The tilting part of a robot's head turns on a shaft between two upright sides; this is the left one. Coordinates are (rearward, up) from the tilt axis. The side stands on a platter 43 mm below, which has countersunk M4 holes at ±13 mm, 55 mm from the head's middle. It holds a 15 x 28 x 7 mm bearing whose outer face is 60 mm from the middle; a hub turns just outside that. A cover closes the space inward of 50 mm. Its outline runs through (-38, -43), (60, -43), (60, 26), (48, 33), (-25, 33) and (-38, 20), with M3 inserts at (-25, -34) and (51, -34). An encoder reader on the inner face takes M3 screws at (25.3, ±8). A sideways push of 100 N can reach the axis. It is seen from outside; 20 a year.

The space between 50 and 60 mm from the middle gives a 10 mm plate. If this side alone took the push, its foot would see 100 N x 43 mm = 4.3 N m. Prying over the 4 mm from screw to the chamfered outer edge, that loads each of the two M4 screws with 540 N, which they bear easily. Their threads go 12 mm up into the bottom edge.

I mill it from 6061 plate, because the bearing's seat has to be round and square to the face. The seat is 7 mm deep from outside and 0.02 mm under size for a press fit. Behind it a 3 mm lip with a 24 mm hole stops the outer ring.

The outline follows the cover's, with 4 mm corners and a 1 mm chamfer on the visible face. Two 3.4 mm holes take the cover's screws. The reader's M3 threads are blind, 6 mm deep, so nothing shows outside. It is anodised black with the bearing's seat masked, as a layer 0.02 mm thick would narrow the seat by another 0.02 mm.

CAD program (CadQuery, mm):

```python
"""Cheek left."""

import cadquery as cq

PITCHES = {3: 0.5, 4: 0.7, 5: 0.8, 6: 1.0}  # ISO 261 coarse
CLEAR = {3: 3.4, 4: 4.5, 5: 5.5, 6: 6.6}  # ISO 273 medium
EDGE = 0.5  # lead-in on turned corners and bored seats
PITCH_BEARING = (15, 28, 7)
PRESS = 0.02  # comes off the seat of a bought ring or pin that is pressed in
COLUMN_TOP = 538
LIFT_PLATE_T = 6
CAP_H = 33
CAP_EDGE = 1
CAP_Z = COLUMN_TOP + LIFT_PLATE_T
CAP_SEAT = 14
RING_B = 15
RING_Z = CAP_Z + CAP_H - CAP_SEAT
READER = (14, 24, 8)
READER_GAP = 0.3
READER_SCREWS = (-8, 8)
DRUM_H = 65
DRUM_LAND = 1
DRUM_Z = RING_Z + RING_B + DRUM_LAND
PLATTER_T = 6
PLATTER_Z = DRUM_Z + DRUM_H
PITCH_Z = 693
HEAD_FLOOR = PLATTER_Z + PLATTER_T - PITCH_Z
CHEEK_T = 10
HEAD_CORNER = 4
HEAD_OUTLINE = [(-38, HEAD_FLOOR), (60, HEAD_FLOOR), (60, 26), (48, 33), (-25, 33), (-38, 20)]
CHEEK_FEET, CHEEK_LIP = (-13, 13), 24
COVER_SCREWS = [(-25, -34), (51, -34)]
PITCH_RING_D = 36


def tap(body, plane, points, d, depth, run_out=3):
    """A thread, and so many pitches of core hole under it."""
    return (
        body.copyWorkplane(cq.Workplane(plane))
        .pushPoints(points)
        .cboreHole(d - PITCHES[d], d, depth, depth + run_out * PITCHES[d])
    )


CHEEK_THREAD, CHEEK_FOOT_THREAD = 6, 12
PITCH_READER_Y = PITCH_RING_D / 2 + READER_GAP + READER[0] / 2
PITCH_READER_SCREWS = [(PITCH_READER_Y, z) for z in READER_SCREWS]

# Drawn from outside, the outer face up and the inner face on z = 0:
# x is the rearward coordinate times side, so on this left side it points forward.
side = -1

plate = (
    cq.Workplane("XY")
    .polyline([(side * y, z) for y, z in HEAD_OUTLINE])
    .close()
    .extrude(CHEEK_T)
    .edges("|Z")
    .fillet(HEAD_CORNER)
    .faces(">Z")
    .edges()
    .chamfer(CAP_EDGE)
)

# The bearing's seat, with a lead-in at its mouth
outer = cq.Workplane("XY", origin=(0, 0, CHEEK_T))
plate = (
    plate.copyWorkplane(outer)
    .cboreHole(CHEEK_LIP, PITCH_BEARING[1] - PRESS, PITCH_BEARING[2])
    .faces(">Z")
    .edges(cq.selectors.RadiusNthSelector(-1))
    .chamfer(EDGE)
)

plate = (
    plate.copyWorkplane(outer)
    .pushPoints([(side * y, z) for y, z in COVER_SCREWS])
    .hole(CLEAR[3])
)

foot = cq.Plane(origin=(0, HEAD_FLOOR, CHEEK_T / 2), xDir=(1, 0, 0), normal=(0, -1, 0))
plate = tap(plate, foot, [(y, 0) for y in CHEEK_FEET], 4, CHEEK_FOOT_THREAD)

inner = cq.Plane(origin=(0, 0, 0), xDir=(1, 0, 0), normal=(0, 0, -1))
plate = tap(plate, inner, [(side * y, z) for y, z in PITCH_READER_SCREWS], 3, CHEEK_THREAD)

result = plate
```
